The last bellows on each digit of an exercise glove needs a closed end. It must hold 1.5 bar in use, 2 bar in test and 0.8 bar of vacuum.

Take the middle of the 12 mm holder as datum, with y toward the bellows. The holder has end walls about 1.5 mm thick, each with an 8.2 mm eye, and open sides. The bellows' neck is soft PVC, 8 mm outside, 7 inside and 3.5 long, and reaches in from y = 6 to 2.5. It is bonded to your piece. The other end of your piece is bonded in the far eye, at y = -6, so that the holder takes the push, up to 16 N in use and 21 N in test, at both walls. The holder is slid over the piece after the neck is on. 100,000 a year.

Sealing the neck alone would take a short stopper, but the push also has to reach the far wall, so the piece runs the holder's full length. It is ABS, injection moulded and parted along its axis, and bonds to the PVC neck and to the holder.

The neck goes on a 6.9 mm spigot, 3.5 mm long, up to a shoulder 8 mm in diameter. That gives 76 mm2 of bond. A 1 mm cone leads it in. The rest is also 8 mm at its widest, so the holder's 8.2 mm eyes slide over it, and the last 2.5 mm are left plain to fill the far eye.

A solid 8 mm bar would sink as it cools. A 4.2 mm blind hole from the bellows' side cores it and stops 1.5 mm short of the shut end. Three grooves, each 1 mm wide, bring the shank's wall down to 1.1 mm.

The part in CadQuery (millimetres):

```python
"""End plug. Its shut end fills the tip holder's outer eye"""

import cadquery as cq

HOLDER_WALL = 1.5
TIP_L = 12
BELLOWS_WALL = 0.5
NECK_D, NECK_L, BOND_LINE = 8, 3.5, 0.05  # a plain neck, bonded over its whole length: 76 mm2 for 16 N at 1.5 bar
SPIGOT_D = NECK_D - 2 * (BELLOWS_WALL + BOND_LINE)
TIP_D, CONE_L = 5.8, 1                    # a spigot backs the neck in the eye, and its lead-in stands out of the holder
NIPPLE_BORE, BEAD, GROOVE, GROOVE_D = 4.2, 1, 1, 6.4             # the shank's beads are as wide as the neck; the grooves between them thin its wall


def turned(outline):
    """A round piece about y from its half section (radius, y)."""
    return cq.Workplane("XY").polyline(outline).close().revolve(360, (0, 0, 0), (0, 1, 0))


def spigot(root):
    """The outside of the end on which a bellows' neck is bonded, from the shoulder that stops it."""
    return [(SPIGOT_D / 2, root), (SPIGOT_D / 2, root + NECK_L), (TIP_D / 2, root + NECK_L + CONE_L)]


def spigot_root(holder_length):
    return holder_length / 2 - NECK_L


def beaded(start, end):
    """The grooved shank, from the shut end to the shoulder that stops the neck. It passes the holder's eyes."""
    outline = [(NECK_D / 2, start)]
    for n in reversed(range(int((end - start - BEAD) / (BEAD + GROOVE)))):
        y = end - (n + 1) * (BEAD + GROOVE)
        outline += [(NECK_D / 2, y), (GROOVE_D / 2, y), (GROOVE_D / 2, y + GROOVE), (NECK_D / 2, y + GROOVE)]
    return outline + [(NECK_D / 2, end)]


back, root, r = -TIP_L / 2, spigot_root(TIP_L), NIPPLE_BORE / 2

result = turned([(0, back), *beaded(back, root), *spigot(root), (r + 0.1, CONE_L - back), (r - 0.1, back + HOLDER_WALL), (0, back + HOLDER_WALL)])
```
